Please hang a rod antenna under one arm of a survey drone. The arm is a carbon tube, 25 mm outside, which must not be drilled; the place along it may need adjusting. The antenna lies parallel to the arm and points outward. It is 147 mm long and weighs 12 g. Its thick end is 9.2 mm across for 18 mm, then tapers, and from 22 mm on the rod is 8 mm.

It screws 5 mm onto an SMA bulkhead jack with 18 mm of 6.35 mm thread. The jack has a hexagonal collar, 8 mm across flats, at the hub side. Its own nut, 7.9 mm across flats and 1.8 mm thick, is tightened to 0.3 N m. The antenna must seat on the jack's end, not on that nut.

A leg folds up beneath. Pushed to its stop, it comes within 22.2 mm of the arm's axis at its foot, which begins 194 mm from the hub's axis, and 21.8 mm at a screw head near its pivot, which begins at 326 mm. Rotors shake everything at about 70 Hz, in frost and wet. One per aircraft, 60 a year.

Clamping round the tube avoids a hole and lets the clip slide to its place. At 60 a year I print it in PA12, which also bends enough to close.

The ring is 30 mm outside with a 25.3 mm bore. A 2 mm slot at the top, between two ears, lets an M2.5 bolt draw it shut.

The jack's hole is 17.5 mm below the tube's axis. There the antenna's thick end clears the tube by 17.5 − 12.5 − 4.6 = 0.4 mm. Drawing the ring shut brings the hole (25.3 − 25) / 2 = 0.15 mm nearer the tube, which leaves 0.25 mm. The jack has as much play in its hole, so hold it away from the tube while its nut is tightened: that restores the 0.4 mm. Set the clip's middle 166 mm from the hub's axis. The antenna then runs from 166 − 5 + 18 − 5 = 174 mm to 321 mm: its 9.2 mm part stops at 192 mm, just short of the leg's foot, and its tip 5 mm short of the screw head. Over the foot it has tapered to about 8.2 mm, so its underside, at 21.6 mm, clears the foot by 0.6 mm. That is little for a printed part: once the clip is set, fold the leg to its stop, and if they touch, turn the clip some 15° round the tube, which swings the antenna off the top of the leg. Don't set the clip further out: the thick end would clear the foot by only 0.1 mm, and the clip's lug, which reaches 22.5 mm down, would strike it. The hole is 6.65 mm, in a lug about 10 mm wide that runs down from the ring.

The length along the arm follows from the thread. 10 mm of clip, 1.8 mm of nut and 5 mm in the antenna make 16.8 of the 18 mm, so the antenna seats with 1.2 mm between it and the nut. Both faces are flat for collar and nut, and 0.5 mm chamfers ease the ring onto the tube.

The part in FreeCAD (millimetres):

```python
"""Antenna clip."""

import FreeCAD as App
import Part
from FreeCAD import Vector

LEAD_IN = 0.5
TUBE_D = 25
CLIP_L = 10
CLIP_D = 30
CLIP_EAR = 11
CLIP_BOLT_Z = 17.5
CLIP_BORE = TUBE_D + 0.3  # until its bolt draws it shut
ROD_Z = -17.5
SMA_D = 6.35


def along_x(d, z):
    """A cylinder as long as the clip, at height z."""
    return Part.makeCylinder(d / 2, CLIP_L, Vector(-CLIP_L / 2, 0, z), Vector(1, 0, 0))


def strut(z, width):
    """A web from the clip's axis down to a round end at height z."""
    x, r = -CLIP_L / 2, width / 2
    top_a, top_b = Vector(x, r, 0), Vector(x, -r, 0)
    low_a, low_b = Vector(x, r, z), Vector(x, -r, z)
    profile = Part.Wire([
        Part.LineSegment(top_a, top_b).toShape(),
        Part.LineSegment(top_b, low_b).toShape(),
        Part.Arc(low_b, Vector(x, 0, z - r), low_a).toShape(),
        Part.LineSegment(low_a, top_a).toShape(),
    ])
    return Part.Face(profile).extrude(Vector(CLIP_L, 0, 0))


ear = Part.makeBox(CLIP_L, CLIP_EAR, 13, Vector(-CLIP_L / 2, -CLIP_EAR / 2, CLIP_BOLT_Z - 3 - 13 / 2))
ear = ear.makeFillet(1.5, [e for e in ear.Edges if e.BoundBox.XLength > CLIP_L / 2])

clip = along_x(CLIP_D, 0).multiFuse([strut(ROD_Z, SMA_D + 4), ear]).removeSplitter()
clip = clip.cut(along_x(CLIP_BORE, 0))
clip = clip.cut(along_x(SMA_D + 0.3, ROD_Z))

# A chamfer round each mouth of the bore.
lead_in = Part.makeCone(CLIP_BORE / 2 + LEAD_IN, CLIP_BORE / 2, LEAD_IN,
                        Vector(-CLIP_L / 2, 0, 0), Vector(1, 0, 0))
clip = clip.cut(lead_in)
clip = clip.cut(lead_in.mirror(Vector(0, 0, 0), Vector(1, 0, 0)))

clip = clip.cut(Part.makeBox(CLIP_L, 2, CLIP_D, Vector(-CLIP_L / 2, -1, 0)))
clip = clip.cut(Part.makeCylinder(2.9 / 2, 2 * CLIP_D, Vector(0, -CLIP_D, CLIP_BOLT_Z), Vector(0, 1, 0)))

result = clip.removeSplitter()
Part.show(result)
```
